In the small case of a muscle-sensor band, the radio board and the power switch need a floor above the battery cell. Please design it.

The case is 39 × 24 mm inside. At both short ends a ledge, 1.5 mm wide, stands 8.3 mm above the case's base. The cell's top is at 7.5 mm and must not be touched. The board measures 17.8 × 21 mm and sits 2 mm from the middle, away from the switch, and 1.3 mm toward the long wall where its USB-C socket is reached. A rib under the lid stands behind the board's opposite edge and takes the push of the charging plug.

The slide switch is 8.5 mm wide and 3.7 high. It lies against the middle of one short wall, with its lever through that wall. The wearer pushes it sideways.

Four lid hooks, 4 mm wide, come down past the floor at 13.5 mm to each side of the middle, 11 mm from the centre line. The cell's two leads come up beside the hook that is near the switch, on the side of the board's solder pads. Quantity: 100 a year.

It is a flat plate with two small walls, and so few are needed that a mould would not pay. I sinter it in PA12.

The plate is 38.7 × 23.7 mm, which leaves 0.15 mm all round in the case for adhesive. It is 1.2 mm thick. Resting on the ledges, it stays 0.8 mm above the cell, so a cell that swells slightly is not pressed.

Four notches, 5 mm wide, let the lid's hooks pass with 0.5 mm at each side. One of them is cut 6.5 mm deep and doubles as the way up for the cell's leads.

The switch is pushed sideways at every use, and adhesive alone would take that in shear. Two cheeks, 2 mm high and 1.5 mm thick, therefore stand 8.8 mm apart at the plate's edge and hold it between them. The board needs no walls, as the lid's rib takes the push of the charging plug, and is bonded flat.

The part in build123d (millimetres):

```python
"""Controller tray.

Z = 0 is its underside, which lies on the ledges, 8.3 mm above the case's base. The switch is at +X, the board's USB-C socket at +Y.
"""

from build123d import *

BOND = 0.3  # total play of the plate in the case, for adhesive
CASE_SIZE = (42, 27, 15.5)
CASE_WALL = 1.5
LID_HOOKS = (-13.5, 13.5)
HOOK_W = 4
TRAY_T = 1.2
SLIDE_SWITCH = (8.5, 3.7, 3.5)
CUT = Mode.SUBTRACT

length, width = (side - 2 * CASE_WALL - BOND for side in CASE_SIZE[:2])
with BuildPart() as tray:
    with BuildSketch():
        RectangleRounded(length, width, 0.8)
        with Locations(*[(at, side * width / 2) for at in LID_HOOKS for side in (1, -1)]):
            Rectangle(HOOK_W + 1, 3.6, mode=CUT)
        with Locations((LID_HOOKS[1], -width / 2)):  # the cell's leads
            Rectangle(HOOK_W + 1, 13, mode=CUT)
    extrude(amount=TRAY_T)
    with Locations(*[(length / 2 - 2, side * (SLIDE_SWITCH[0] / 2 + 0.9), TRAY_T + 1) for side in (1, -1)]):  # cheeks for the switch
        Box(4, 1.5, 2)

result = tray.part
```
